- Body-side half of a toy robot's left arm, with its pivot. 100,000 a year.
- Datum: shoulder axis at the arm's joint; (x forward, z up), inward positive.
- Torso, closing round the pivot: wall 8.8 to 10.3, bore 14.5; journal bore 12.2 from 16.1 to 17.8; shelf 9.0 below the axis. O-ring 12 x 1.5 at 9.6. Level ribs, from 8.9 ahead and behind, must stop the arm at -23° and +50°.
- Outer half: 4.6 bosses reaching 1.9 inward at (3, -29.5), (11.3, -9.2), (-11.3, -9.2), (45.5, -26.8); 2.5 holes at (-4.6, -22), (14.2, -21.6), (14.2, -35.1), (14.7, 2.1), (-6.3, 12.1). Four screws 2.3 x 8, heads 4.4, go in from the body's side.
- Shoulder lens: flange back 7.5 outward, radii 9.2 to 11.3. A 5 mm lamp lights it; leads run into the torso.
- Pistol grip: 3.6 thick, x 39.6 to 56.8, z down to -31; 5.2 at its ends above z -20. A 5.0 hole at (45.5, -26.8) lets the outer half's boss through. For the trigger finger, each side of the pistol has a recess 1.4 deep, down to the grip, which runs on behind it; it reaches from x 47.1 to 54.5 at z -17.5, and to 52.9 at its top, z -11.3.
- Load: 70 N at (82, -7.2), sideways or forward.

Pivot and shell are one ABS moulding, because a separate pivot would need its own joint at the most loaded place. The sideways pull bends the stub most, with 70 N x 82 mm = 5.7 N m. At 12 mm, bored 6.4, that is 5,740 / 156 mm³ = 37 MPa, against about 42 for ABS. Four ribs behind the stub spread the load into the shell.

A 17 mm flange sits behind the torso's 14.5 bore, so the arm cannot be pulled out. The O-ring between flange and collar is squeezed to 1.25 and holds the pose. A sector on the flange, from 23° to 130°, meets the torso's ribs at both ends of the swing.

The hollow stub lets the lamp in from the torso's side, up to its flange, with its leads behind it. Three posts hold the lens in place.

Screw heads sink into wells on this side, out of sight. Five pegs, 3 long, key the joint against twisting.

CAD program (CadQuery, mm):

```python
"""Left inner arm, mirrored from the right one. The origin is on the shoulder axis at the joint, and inward is -Y.

Depths in the code are outward from the joint, so this half's are negative. CHEST_W, STUB_END and the places of flange
and collar are distances from the robot's middle, which lies ARM_Y inward of the joint.
"""

import math
import cadquery as cq

WALL = 1.5
THIN = 1.2  # wall of small pieces and ribs
DRAFT = 1.0
RIB_DRAFT = 0.6
PLAY = 0.1
CLEAR_D = 2.5
WELL_D = 5.0
BOSS_D, SUNK_D = 4.6, 7.4
SPIGOT = 1.0
CHEST_W = 27.7
STUB_D, STUB_BORE, STUB_END = 12, 6.4, 18
STUB_FLANGE = (22.8, 25.8, 17)  # from, to, diameter
STUB_COLLAR = (CHEST_W + 0.15, 23.4)
STUB_BRACES = [(0, 20), (90, 20), (180, 20), (276, 27)]  # angle and reach of the ribs behind the stub
STOP_R = 11.5
ARM_LOW, ARM_HIGH = -23, 50  # ends of the swing in degrees, just short of the robot's track housing below and its shoulder fin above
ARM_Y, ARM_OUT, ARM_IN = 36.5, 10.2, 7.5
PAULDRON = [(-14.8, -17.2), (18.5, -15.3), (17.6, 2.7), (7, 14.8), (-7.8, 14.8), (-16.3, -1)]
PAULDRON_CAP = [(-6.5, 13.6), (6.5, 13.6), (5.5, 16), (-5.5, 16)]
ELBOW, ELBOW_R = (3, -29.5), 10.2
ELBOW_GUARD = (11.6, 5.5, [(-10, -26), (-10, -43), (9.5, -43), (7, -37)])  # radius, half width, and the corner that it covers
UPPER_ARM = [(-7, -29.5), (13.5, -29.5), (14, -11), (-7.8, -11)]
FOREARM = [(3, -38.6), (40, -36), (38.8, -16.8), (32, -17.2), (3, -19.8)]
FOREARM_RIB, FOREARM_RIB_W = [(18.5, -18.9), (37, -17.4), (35.8, -15.9), (19.5, -17.2)], 4.2
INNER_PANEL = [(19, -34), (30, -33), (31.5, -31.5), (31.5, -24.5), (30, -23), (19, -23)]
FIST = [(34, -33.6), (58.5, -33.4), (58.5, -17.6), (34, -17.6)]
FIST_W, FINGER_PITCH, FINGER_FROM, FINGER_TO = 6, 4, 52, 60.8
THUMB = [(42.5, -21.5), (49, -23), (52.5, -24), (53, -19), (50, -17.8), (43.5, -18.8)]
TRIGGER = [(47.2, -19), (54.8, -19), (52.8, -11.4), (47.2, -11.4)]
FIST_SCREW = (45.5, -26.8)
FIST_RIBS = (40.4, 51, 56.6)  # they bear on the pistol's grip from both sides
ARM_SCREWS = [ELBOW, (11.3, -9.2), (-11.3, -9.2)]
ARM_PEGS = [(-4.6, -22), (14.2, -21.6), (14.2, -35.1), (14.7, 2.1), (-6.3, 12.1)]  # they key the seam, so that both shells twist as one tube
ARM_PEG = (2.4, 3)
PEG_ROOT = 3.6
ARM_SCREW_SEAT = -3.4
ARM_SPINE = (11, 12.8, -39, -9.2)  # a rib that carries the upper arm's front wall on into forearm and pauldron
LAMP_R = 10.4
LAMP_POSTS = (0, 135, 250)
PISTOL_W = 3.2
GRIP_W = 1.8
GRIP_NECKS, GRIP_NECK_LOW, GRIP_NECK_W = [(39.6, 46.8), (54.8, 56.8)], -20, 2.6  # the stout parts that pass the fist's wall
LED_D = 5
LED_FLANGE = 5.8
LED_SEAT = LED_D + 2 * PLAY


def lean(height, draft):
    return abs(height) * math.tan(math.radians(draft))


def polar(radius, degrees, centre=(0, 0)):
    return centre[0] + radius * math.cos(math.radians(degrees)), centre[1] + radius * math.sin(math.radians(degrees))


def oblong(x0, x1, y0, y1):
    return [(x0, y0), (x1, y0), (x1, y1), (x0, y1)]


def bodies(parts):
    """The parts on one stack, to be joined or cut together."""
    return cq.Workplane("XY").newObject(parts)


def shrunk(points, by):
    """The outline with every side moved inward."""
    corners = [cq.Vector(*p) for p in points]
    sides = list(zip(corners, corners[1:] + corners[:1]))
    turn = math.copysign(1, sum(a.cross(b).z for a, b in sides))
    normals = [cq.Vector(0, 0, turn).cross(b - a).normalized() for a, b in sides]
    moved = [p + (m + n) * (by / (1 + m.dot(n))) for p, m, n in zip(corners, normals[-1:] + normals, normals)]
    return [(p.x, p.y) for p in moved]


def stack(*levels):
    """A ruled loft through (height, outline) levels."""
    wires = [cq.Wire.makePolygon([cq.Vector(x, h, z) for x, z in points], close=True) for h, points in levels]
    return cq.Solid.makeLoft(wires, True)


def pad(points, root, tip, draft=DRAFT):
    """The outline at its root, narrowing toward its tip."""
    return stack((root, points), (tip, shrunk(points, lean(tip - root, draft))))


def rib(points, tip, root, draft=RIB_DRAFT):
    """The outline at its tip, widening toward its root."""
    return pad(points, tip, root, -draft)


def bevelled(points, height, bevel, inset=0, root=0):
    """A drafted pad whose top edge is bevelled by (across, down); with an inset, the room inside it."""
    outline = shrunk(points, inset)
    knee = height + bevel[1] + inset / 2
    side = lean(knee - root, DRAFT)
    return stack(
        (root, outline),
        (knee, shrunk(outline, side)),
        (height + inset, shrunk(outline, side + bevel[0] * (1 - inset / 2 / bevel[1]))),
    )


def turned(at, profile):
    """A body of revolution about the Y direction, from its closed (radius, height) profile."""
    return (
        cq.Workplane("XY", origin=(at[0], 0, at[1]))
        .polyline(profile)
        .close()
        .revolve(360, (0, 0, 0), (0, 1, 0))
        .val()
    )


def post(at, d, tip, root, draft=RIB_DRAFT):
    """A round post of diameter d at its tip."""
    return turned(at, [(0, tip), (d / 2, tip), (d / 2 + lean(root - tip, draft), root), (0, root)])


def well(at, seat, out):
    """The counterbore in which a screw's head lies."""
    return post(at, WELL_D, seat, out)


def sunk_boss(at, seat, root):
    """The tube round a counterbore, with a socket for the mating boss."""
    return post(at, SUNK_D, seat + WALL + SPIGOT, root)


def socket(at, seat):
    """The screw's way through a sunk boss, and the socket beyond it."""
    floor, r = seat + WALL, BOSS_D / 2 + PLAY
    top = floor + SPIGOT + 0.5
    return turned(at, [(0, seat - 1), (CLEAR_D / 2, seat - 1), (CLEAR_D / 2, floor), (r, floor), (r + 0.2, top), (0, top)])


def arm_skin(inset=0):
    """The outer form of the inner shell; with an inset, the room inside it."""
    depth = -ARM_IN
    slim = depth + 1
    r = ELBOW_R - inset
    elbow = [(0, 0), (r, 0), (r - 0.15, depth + 3.4 + inset / 2), (r - 1.6, slim + inset + 0.4), (0, slim + inset + 0.4)]
    return (
        cq.Workplane(obj=bevelled(PAULDRON, depth, (1.6, 1.8), inset))
        .union(bevelled(UPPER_ARM, depth + 2.2, (1, 1.4), inset))
        .union(bevelled(FOREARM, slim, (2, 2.4), inset))
        .union(turned(ELBOW, elbow))
        .union(bevelled(FIST, -FIST_W, (1.2, 1.5), inset))
    )


def fingers():
    parts = []
    for k in range(4):
        z = FIST[2][1] - (k + 0.5) * FINGER_PITCH + 0.05
        bar = lambda tip, half: [(FINGER_FROM - half / 2, z - half), (tip - 1, z - half), (tip, z - half / 2), (tip, z + half / 2), (tip - 1, z + half), (FINGER_FROM - half / 2, z + half)]
        parts.append(stack(
            (0, bar(FINGER_TO, 1.9)),
            (2.4 - FIST_W, bar(FINGER_TO - 0.4, 1.8)),
            (0.2 - FIST_W, bar(FINGER_TO - 1.3, 1.7)),
            (-FIST_W - 0.7, bar(FINGER_TO - 2.8, 1.1)),
        ))
    return parts


def pauldron_bands():
    """The ribbed band down the front of the pauldron, and the cap on top."""
    (x0, z0), (x1, z1), (x2, z2) = PAULDRON[1:4]
    band = [(x0 - 1, z0 + 0.3), (x0 + 0.6, z0 + 0.3), (x1 + 0.6, z1 + 0.25), (x2 + 1.6, z2 - 0.9), (x2 + 0.2, z2 - 1.8), (x1 - 1, z1 - 0.4)]
    parts = [pad(band, 0, -4.6, 1.5), pad(PAULDRON_CAP, 0, -5.5, 3)]
    for (ax, az), (bx, bz) in (((x0 + 0.4, z0 + 3), (x1 + 0.7, z1 - 3)), ((x1 - 1.3, z1 + 2.3), (x2 + 3.1, z2 - 2.7))):
        out = cq.Vector(bz - az, ax - bx).normalized()
        parts.append(pad([(ax - out.x, az - out.y), (ax + out.x * 0.6, az + out.y * 0.6), (bx + out.x * 0.6, bz + out.y * 0.6), (bx - out.x, bz - out.y)], 0, -1.7, 3))
    return parts


def arm_trim():
    face = 1 - ARM_IN
    r, half, corner = ELBOW_GUARD
    return [
        *fingers(),
        *pauldron_bands(),
        pad(TRIGGER, 0, 0.1 - PISTOL_W, 3),
        pad(FOREARM_RIB, 0, -FOREARM_RIB_W, 3),
        post(ELBOW, 2 * r, 0, -half, -2).intersect(pad(corner, 0, -half - 1, 2)),
        pad(INNER_PANEL, face + 0.5, face - 0.7, 25),
        bevelled(THUMB, -FIST_W - 1.9, (1.1, 1.2), root=1.6 - FIST_W),
    ]


def grip_slot():
    """The grip's way behind the trigger finger, and through the top of the fist."""
    top = FIST[2][1]
    necks = [pad(oblong(x0 - 0.15, x1 + 0.15, GRIP_NECK_LOW - 0.2, top + 1), 1, -GRIP_NECK_W - PLAY, 0) for x0, x1 in GRIP_NECKS]
    return [*necks, pad(oblong(GRIP_NECKS[0][1], GRIP_NECKS[1][0] + 0.5, GRIP_NECK_LOW, TRIGGER[2][1] + 1), 1, -GRIP_W - PLAY, 0)]


def fist_ribs():
    tip, root, (_, z) = -GRIP_W - PLAY, -FIST_W, FIST_SCREW
    upright = [rib(oblong(x - THIN / 2, x + THIN / 2, FIST[0][1], FIST[2][1]), tip, root) for x in FIST_RIBS]
    return [*upright, rib(oblong(FIST_RIBS[0], FIST_RIBS[-1], z - THIN / 2, z + THIN / 2), tip, root)]


def shoulder_stub():
    # Collar, O-ring seat, flange with its stop sector, and journal
    (y0, y1, flange), (collar_y, collar) = STUB_FLANGE, STUB_COLLAR
    r = STUB_D / 2
    steps = [(0, ARM_Y - ARM_IN + 0.5), (collar / 2 + 0.1, ARM_Y - ARM_IN + 0.5), (collar / 2, collar_y), (r, collar_y), (r, y1), (flange / 2, y1), (flange / 2 - 0.05, y0), (r + 0.03, y0), (r - 0.03, STUB_END + 0.4), (r - 0.4, STUB_END), (0, STUB_END)]
    front, rear = -ARM_LOW, 180 - ARM_HIGH
    sector = [polar(r + 0.5, front), polar(STOP_R, front), polar(STOP_R, front + 15), polar(flange / 2 + 0.5, 90), polar(STOP_R, rear - 15), polar(STOP_R, rear), polar(r + 0.5, rear)]
    return [turned((0, 0), [(radius, y - ARM_Y) for radius, y in steps]), pad(sector, y1 - ARM_Y, y0 - ARM_Y, 0)]


def inner_arm():
    floor, web, r, length = WALL - ARM_IN, STUB_COLLAR[0] - ARM_Y, ARM_PEG[0] / 2 - 0.02, ARM_PEG[1]

    bosses = [sunk_boss(at, ARM_SCREW_SEAT, -ARM_IN) for at in ARM_SCREWS]
    spine = rib(oblong(*ARM_SPINE), ARM_SCREW_SEAT + WALL + SPIGOT + PLAY, -ARM_IN)
    fist_boss = post(FIST_SCREW, SUNK_D, ARM_SCREW_SEAT + WALL, -ARM_IN)
    braces = [
        rib(oblong(LED_FLANGE / 2 + 1, reach, -THIN / 2, THIN / 2), -1, -ARM_IN).rotate(cq.Vector(0, 0, 0), cq.Vector(0, 1, 0), -angle)
        for angle, reach in STUB_BRACES
    ]
    room = (
        arm_skin(WALL)
        .cut(bodies([*bosses, spine]))
        .cut(bodies([fist_boss, *fist_ribs()]))
        .cut(bodies(braces))
        .cut(bodies([post(at, PEG_ROOT, 0, -ARM_IN) for at in ARM_PEGS]))
    )

    lamp_posts = [post(polar(LAMP_R - 0.3, angle), 2.2, ARM_OUT - WALL - THIN - 0.03, floor - 0.3) for angle in LAMP_POSTS]
    pegs = [turned(at, [(0, -1), (r + 0.03, -1), (r, length - 0.5), (r - 0.3, length), (0, length)]) for at in ARM_PEGS]
    screws = [cut for at in (*ARM_SCREWS, FIST_SCREW) for cut in (well(at, ARM_SCREW_SEAT, -ARM_IN - 2), socket(at, ARM_SCREW_SEAT))]
    grooves = [pad(oblong(x, x + 1, -31.5, -25), -ARM_IN, 0.7 - ARM_IN, 15) for x in (22, 25, 28)]
    return (
        arm_skin()
        .union(bodies([*arm_trim(), *shoulder_stub()]))
        .cut(bodies([*room.solids().vals(), *grip_slot()]))
        .union(bodies(lamp_posts))  # press the lens home
        .union(bodies(pegs))
        .cut(bodies([post((0, 0), LED_SEAT, web, floor + 1, 0)]))  # the lamp goes in through the stub, up to its flange, with its lead and plug behind it
        .cut(bodies([post((0, 0), STUB_BORE, web, STUB_END - ARM_Y - 1)]))
        .cut(bodies(screws))
        .cut(bodies(grooves))
    )


result = inner_arm()
```
